- Seals the lid of a motor's terminal box against dust and splashes, IP54, at up to 95 °C.
- Datum: centre of the box's rim.
- Rim: 63.2 x 75.2 mm outside, corner radius 12.6 mm, wall 2.6 mm.
- Three lid screws at (0, 32.5) and (±14.5, -32.5). Round each, the lid has a metal collar 6.6 mm across that stands on an 8 mm post of the box, earths the lid and fixes the gap at 1.35 mm.
- The lid comes off whenever the motor is wired; the seal should stay in place while hands are busy with cables.
- Needed: 3,000 a year.

The collars fix the gap, so the material has to fill 1.35 mm without pushing back hard on three small screws. Closed-cell EPDM foam, 2 mm thick, is squeezed by a third and stands the heat.

The band follows the rim. It is 2.8 mm wide: flush with the wall inside and 0.2 mm proud outside, so a slightly shifted gasket still covers the edge.

At each screw the band grows into an eye of 10.2 mm with a 7 mm hole. The eyes slip over the collars and centre the gasket. With 0.2 mm of play all round they don't grip, and by them alone the gasket could drop off a lifted lid. So the foam is ordered with an acrylic adhesive back that stands 95 °C, and is stuck to the lid: it lifts off with the lid and stays on it while the motor is wired. The holes cut into the band, whose narrowest part is 1.8 mm, outside each collar. Towards the inside of the box the eye has even less to seal on: 0.5 mm of the post, (8 - 7) / 2. That is where a leak would start, from water that creeps in under a screw's head. As drawn, nothing seals the heads: a bonded sealing washer must be added under each to keep it out.

A steel-rule die cuts the outline and all holes in one stroke, through the adhesive's liner too. The liner is peeled off just before the gasket goes over the collars, onto a lid wiped free of grease.

The part in CadQuery (millimetres):

```python
"""Lid gasket."""

import math
import cadquery as cq

GASKET = 2
STOP_D = 6.6
BOX_W = 64
BOX_H = 76
BOX_R = 13
BOX_DEEP = 24
BOX_WALL = 2.6
BOX_DRAFT = 1
LID_SCREWS = [(0, 32.5), (-14.5, -32.5), (14.5, -32.5)]


def tan(angle):
    return math.tan(math.radians(angle))


RIM_W, RIM_H, RIM_R = (size - n * BOX_DEEP * tan(BOX_DRAFT) for size, n in ((BOX_W, 2), (BOX_H, 2), (BOX_R, 1)))

opening = (
    cq.Workplane("XY")
    .rect(RIM_W - 2 * BOX_WALL, RIM_H - 2 * BOX_WALL)
    .extrude(GASKET)
    .edges("|Z")
    .fillet(RIM_R - BOX_WALL)
)

# the upper face has the adhesive back, and is stuck to the lid
result = (
    cq.Workplane("XY")
    .rect(RIM_W + 0.4, RIM_H + 0.4)
    .extrude(GASKET)
    .edges("|Z")
    .fillet(RIM_R)
    .cut(opening)
    .pushPoints(LID_SCREWS)
    .circle(5.1)
    .extrude(GASKET)
    .pushPoints(LID_SCREWS)
    .circle(STOP_D / 2 + 0.2)
    .cutBlind(GASKET)
)
```
